We ship a cleaned gas line with both ends open, and each end needs a cover that keeps dirt out and the sealing face unharmed. The fitter pulls it off by hand, without a tool.

The end is a round steel gland. Taking its sealing plane as zero, a fine raised bead on a 14.5 mm circle reaches that plane and must not be scratched. The head behind it is 18.8 mm across. A collar of 20.1 mm follows, from 3.7 to 5 mm back, and behind that the neck drops to 15.2 mm. A loose nut on the neck can be pushed back until 11 mm behind the plane are free.

The cover carries no pressure. It must stay on through transport at −26 to 74 °C. We need 2,000 a year and will pay for a small single-cavity mould, nothing larger.

A soft plastic cap that snaps over the collar needs no tool and cannot scratch the steel bead. It is injection moulded in LDPE, which stretches enough both for the snap and for stripping off the mould's core.

The inner lip narrows to 19.7 mm just behind the collar and so catches 0.2 mm all round. To pass the 20.1 mm collar it stretches 0.4 / 19.7 = 2%. Leaving the core, which is 20.15 mm at its widest, takes 2.3%. A plain core therefore does, without moving parts in the mould.

From the lip the mouth opens to 20.4 mm, so the cap finds the collar by itself. The bore widens from 20.0 to 20.15 mm towards the lip and the outside has 1° of draft, so both release.

Walls are about 0.8 mm, and a little thicker at the lip. The skirt reaches 6.4 mm back, 4.6 mm clear of the nut while that is pushed back, and ends in a small outward rim.

The cap alone does not surely stay on in transport. The nut, about 50 g of steel, is loose, and its thread, 20.3 mm inside, cannot pass over the 21.5 mm skirt. A jolt along the line slides it 4.6 mm forward against the rim and can knock the cap off. Heat makes this easier: at 74 °C the lip has grown 0.2 mm more across than the steel, which halves the catch to 0.1 mm. So before packing, each nut is pushed back and held with polyester tape rated for −26 to 74 °C, which the fitter peels off by hand.

Right behind the nut only about 4 mm of tube is bare at the inlet and under 1 mm at the outlet, too little for tape. Two strips therefore run back from opposite flats of the nut, at the inlet to the sides of the regulator body, at the outlet to the tube beyond the tee. A turn of tape round the nut binds them down. The catch then has only the cap's own 0.6 g to hold.

The model, in OpenSCAD:

```openscad
// Shipping cap.

$fn = 96;

DRAFT = tan(1);
COLLAR_D = 20.1;
COLLAR_BACK = 5;
DUST_L = 6.4;
DUST_WALL = 0.8;
DUST_BEAD = 0.2;

// Arc of radius r that rounds corner p between its neighbours a and b
function fillet(a, p, b, r, steps = 24) =
    let (
        u = (a - p) / norm(a - p),
        v = (b - p) / norm(b - p),
        half = acos(u * v) / 2,
        centre = p + (u + v) / norm(u + v) * r / sin(half),
        from = p + u * r / tan(half) - centre,
        start = atan2(from[1], from[0]),
        sweep = -sign(cross(u, v)) * (180 - 2 * half)
    )
    [for (i = [0:steps])
        let (t = start + sweep * i / steps)
        centre + r * [cos(t), sin(t)]];

// Profile to revolve, through [diameter, z]. A third number rounds that corner.
module half_section(corners) {
    p = [for (c = corners) [c[0] / 2, c[1]]];
    polygon([for (i = [0:len(p) - 1])
        each len(corners[i]) == 3
            ? fillet(p[i - 1], p[i], p[i + 1], corners[i][2])
            : [p[i]]]);
}

out = COLLAR_D + 2 * DUST_WALL - 0.2;
flare = 2 * DRAFT * DUST_L;

// a bead snaps behind the gland's collar; for transport the loose nut is taped back, clear of the rim
rotate_extrude()
    half_section([
        [0, 0],
        [COLLAR_D - 0.1, 0, 0.4],
        [COLLAR_D + 0.05, -COLLAR_BACK],
        [COLLAR_D - 2 * DUST_BEAD, -COLLAR_BACK - 0.4],
        [COLLAR_D + 0.3, -DUST_L],
        [out + 0.9, -DUST_L],
        [out + 0.8, 0.8 - DUST_L],
        [out + flare, 1.2 - DUST_L],
        [out, DUST_WALL, 1],
        [0, DUST_WALL]
    ]);
```
